In a cryogenic ball stage, one fixed rail must press on its balls with 10 N and keep doing so as parts wear and shrink by microns. This part carries that rail.

Datum, mm: on the base's floor under the middle of the ball row; x along the travel, y outward, z up.
- Ball row at z 4.1. Rail: 10 long, 2.6 high, back at y 1.8, z 2.8 to 5.4, bonded on.
- Two M1.6 screws come up through the floor at x ±1.6, y 1.1, and reach z 1.6.
- Stiffness at the row along y: under 1 N/µm.
- A cage tab, 2 wide and 0.8 thick, centred on y 0, rises to z 7.4 and moves ±0.75. Limit its creep to 0.15. The cage body ends at z 5.45.
- Room: x ±3.1, y −0.5 to 2.8, z up to 6.5. The moving rail and a screw's head pass just in front.
- 300 a year; 1 K, vacuum, strong magnets.

A spring and a seat in one piece need no extra joint. Titanium grade 5 is non-magnetic and strong enough for the leaf. The part is drilled and tapped solid, then wire cut from two sides, so no cutter pushes on the leaf.

The foot is 1.6 thick with two through threads. From its outer edge rises a leaf 0.4 thick, 1.2 long and 6 wide. The row pushes 2.5 above the leaf's root, so it gives (2.5³ − 1.3³)/(3EI) = 1.2 µm/N, or 0.8 N/µm; the foot's own give lowers this a little. At 10 N the root sees 25 N mm over 0.16 mm³: 156 MPa, far below yield.

Above the leaf the section thickens to 0.9 behind the rail, and a shoulder locates the rail's top edge. Two lugs reach over the cage. The notch between them is 3.8 long: the tab's 2, its 1.5 of motion, and 0.15 at each end.

CAD program (build123d, mm):

```python
"""Rail holder, drawn in its place in the stage: the brief's datum is at (0, ROW_Y, FLOOR)."""

from build123d import *

SIDE = 16
FLOOR = 2.5
HALF = SIDE / 2
TRAVEL = 3
PLAY = 0.1
ROOM = 0.2
THREAD_D = 1.6
ROW_Y, ROW_GAP, BACK_ROW_Z = 5.2, 1, 6.6
RACE_H = 2.6
RACE_T = 1.3
RACE_OUT = ROW_Y + ROW_GAP / 2 + RACE_T
CAGE_CREEP = 0.15
TAB_W, TAB_H, LIP_RISE = 2, 3.3, 1.7  # heights above the row
NOTCH_L = TAB_W + TRAVEL / 2 + 2 * CAGE_CREEP
HOLDER_L, HOLDER_TOP, FOOT_W, FOOT_H, LEAF_T = 6, 8.8, 2.9, 1.6, 0.4
FOOT_SCREW_Y, FOOT_SCREW_PITCH = 6.3, 3.2
NOTCH_Z = BACK_ROW_Z + RACE_H / 2 - ROOM
STANDING = (Align.CENTER, Align.CENTER, Align.MIN)


def row(count, pitch, middle=0):
    """Evenly spaced places about a middle."""
    return [middle + (i - (count - 1) / 2) * pitch for i in range(count)]


FOOT_SCREWS = [(x, FOOT_SCREW_Y) for x in row(2, FOOT_SCREW_PITCH)]


def holder_outline():
    """Corners (y, z): foot, leaf, the rail's seat, and the lip over the cage."""
    back, foot = HALF - PLAY, FLOOR + FOOT_H
    front, leaf, face, lip = back - FOOT_W, back - LEAF_T, RACE_OUT - RACE_T, BACK_ROW_Z + LIP_RISE
    under, over = row(2, RACE_H, BACK_ROW_Z)
    return [(front, FLOOR), (back, FLOOR), (back, HOLDER_TOP), (front, HOLDER_TOP), (front, lip), (face, lip), (face, over),
            (RACE_OUT, over), (RACE_OUT, under), (leaf, under), (leaf, foot), (front, foot)]


with BuildPart() as holder:
    with BuildSketch(Plane.YZ):
        Polygon(*holder_outline(), align=None)
    extrude(amount=HOLDER_L / 2, both=True)
    with Locations((0, ROW_Y, NOTCH_Z)):
        Box(NOTCH_L, SIDE, TAB_H, align=STANDING, mode=Mode.SUBTRACT)
    with Locations(*[(x, y, FLOOR) for x, y in FOOT_SCREWS]):
        Hole(THREAD_D / 2, FOOT_H)

result = holder.part
```
